Two painted ABS body panels of a yard vehicle meet edge to edge on each side, and the joint is filled and painted over. Something behind the joint must hold the panels flush so that the filler doesn't crack.

- The joint is vertical. Height is measured from the panels' lower edge.
- The inner faces are flush and flat from 0 to 207 mm, where a crease changes their slope.
- Walls are about 4 mm thick, with a 0.18 mm gap between the edges.
- A fixed splash wall stands 7 mm behind the panels at its closest.
- The panels run from −20 to 60 °C, and people lean on them with 200 N.
- Fixed to the rear panel before that goes on the vehicle; the front panel is then lowered over it.
- One for each side, 80 a year.

I use ABS again, so that strap and panels grow by the same amount and the heat puts no shear into the bond. It also takes the same adhesive.

The strap is a plain rectangle cut from 3 mm sheet, 180 × 40 mm, with corners rounded to 4 mm. It is centred on the joint, so each panel gets 20 × 180 = 3,600 mm² of bond. 200 N on one panel is then 0.06 N/mm² on average; peeling at the strap's edges is to be tested.

Placed from 19 to 199 mm, it ends 8 mm under the crease and lies on flat faces throughout. No forming is needed. At 3 mm it still leaves 4 mm to the splash wall.

The part in CadQuery (millimetres):

```python
"""Seam strap."""

import cadquery as cq

STRAP_W, STRAP_T = 40, 3  # bonded behind each filled joint
SEAM_STRAP_Z = (480, 660)  # over the floor; the panels' lower edge lies at 461


def make_seam_strap():
    """Laps the front and the rear panel. It is drawn flat: x runs up the joint from the strap's middle, 109 over the panels' lower edge, and z = 0 lies on their inner faces."""
    return (
        cq.Workplane("XY")
        .box(extent(SEAM_STRAP_Z), STRAP_W, STRAP_T, centered=(True, True, False))
        .edges("|Z")
        .fillet(4)
    )


def extent(span):
    return span[1] - span[0]


result = make_seam_strap()
```
